Design a pump controller's cover. It closes an earthed sheet-metal tray and carries the pump.

Positions are in mm from the centre of the tray's underside: x right, y back, z up.

- Tray sides: 1 thick, outer faces at x ±52, top edges at z 26.
- Tray front and rear: outer faces at y ±57.95, tops at z 14 and 51.5.
- M3 threads: front (x −27.5, z 10), rear (x ±40, z 47).
- Front spring tab: 8.6 wide at x 25, free end down at z 4, standing out 0.6.
- Keep the rear clear below z 36 for vents and connectors.
- The pump's feet bear at y ±51.5 to ±57, and Ø10 spacers at (±32.5, ±38). M5 screws down through these need threads.
- Load: 236 N down, or 10 N hanging.
- Let out 10 W without a fan, at 35 °C.
- Earth it through the tray.
- Removable for service; 1,200 a year.

One folded sheet can be both lid and pump stand. I punch it from 1 mm DC01 steel on a turret press, which needs no dedicated dies. Nickel plating keeps its contact with the tray conductive.

The sides stand edge to edge on the tray's: on one side alone, 236 N / (115.9 × 1 mm) = 2.0 MPa. The top's bending is still to be load-tested. Folds 2 mm outside the pump's feet stiffen it there. The sheet would hold about one M5 thread, so four Ø6.4 holes take clinch nuts.

The front wall stops 0.2 mm above the bench, so the tray does the standing. Its sixteen slots, 24.5 × 2.6 mm, open about 10 cm² for air. A 9.6 × 8.6 mm window catches the tab and lets a screwdriver release it.

Front and rear have only 0.05 mm of clearance each. The rear lip therefore flares out by 20°, down to z 36.8, and gathers the tray before the tab touches.

The model, in build123d:

```python
"""Hood."""

from build123d import *

SHEET = 1
BEND_R = 1
RELIEF = 0.5
CASE_W, CASE_D, CASE_H, SIDE_SEAM = 104, 118, 53.5, 26
PANEL_W = CASE_W - 2 * SHEET - 0.6
HOOD_LIP, FLARE_L, FLARE = 12.5, 4.5, 20
HOOD_WALLS = [(180, CASE_D / 2, PANEL_W, HOOD_LIP), (90, CASE_W / 2, CASE_D, CASE_H - SIDE_SEAM),
              (270, CASE_W / 2, CASE_D, CASE_H - SIDE_SEAM), (0, CASE_D / 2, PANEL_W, CASE_H - 0.2)]
VENTS, VENT_PITCH, VENT_W, VENT_L, VENT_Z = 16, 5.85, 2.6, 24.5, 26
LATCH_X, LATCH_Z, LATCH_WINDOW = 25, 8, (9.6, 8.6)
FRONT_SCREW, REAR_SCREWS = (-27.5, 10), [(-40, 47), (40, 47)]
CASE_HOLE = 3.8
CLINCH_M5 = 6.4
POST_R = 50
POST_ANGLES = (49.5, 130.5, 229.5, 310.5)
UP = (Align.CENTER, Align.CENTER, Align.MIN)
CORNER = SHEET + BEND_R + RELIEF


def tray(walls):
    """A floor with four folded walls and relieved corners."""
    reaches = {turn: reach for turn, reach, _, _ in walls}
    with BuildPart() as pan:
        for turn, reach, wide, high in walls:
            with BuildPart(mode=Mode.PRIVATE) as wall:
                with BuildSketch(Plane.YZ) as fold:
                    Polygon((0, 0), (0, SHEET), (SHEET - reach, SHEET), (SHEET - reach, high), (-reach, high), (-reach, 0), align=None)
                    fillet(fold.vertices().sort_by_distance((SHEET - reach, SHEET, 0))[0], BEND_R)
                    fillet(fold.vertices().sort_by_distance((-reach, 0, 0))[0], BEND_R + SHEET)
                extrude(amount=reaches[(turn + 90) % 360] - CORNER, both=True)
                with Locations((0, SHEET / 2 - reach, CORNER)):
                    Box(wide, SHEET, high - CORNER, align=UP)
            add(Rot(0, 0, turn) * wall.part)
    return pan.part


POSTS = [Rot(0, 0, angle) * Pos(POST_R, 0) for angle in POST_ANGLES]

with BuildPart() as hood:
    add(Pos(0, 0, CASE_H) * Rot(0, 180, 0) * tray(HOOD_WALLS))
    with Locations(Pos(0, CASE_D / 2 - SHEET, CASE_H - HOOD_LIP) * Rot(FLARE, 0, 0)):
        Box(PANEL_W, SHEET, FLARE_L, align=(Align.CENTER, Align.MIN, Align.MAX))
    with BuildSketch(Plane.XZ.offset(CASE_D / 2)):
        with Locations((0, VENT_Z)), GridLocations(VENT_PITCH, 0, VENTS, 1):
            SlotOverall(VENT_L, VENT_W, rotation=90)
        with Locations((LATCH_X, LATCH_Z)):
            RectangleRounded(*LATCH_WINDOW, 0.5)
        with Locations(FRONT_SCREW):
            Circle(CASE_HOLE / 2)
    extrude(amount=-SHEET, mode=Mode.SUBTRACT)
    with BuildSketch(Plane.XZ.offset(-CASE_D / 2)), Locations(*REAR_SCREWS):
        Circle(CASE_HOLE / 2)
    extrude(amount=SHEET, mode=Mode.SUBTRACT)
    with Locations(*POSTS):
        Hole(CLINCH_M5 / 2)

result = hood.part
```
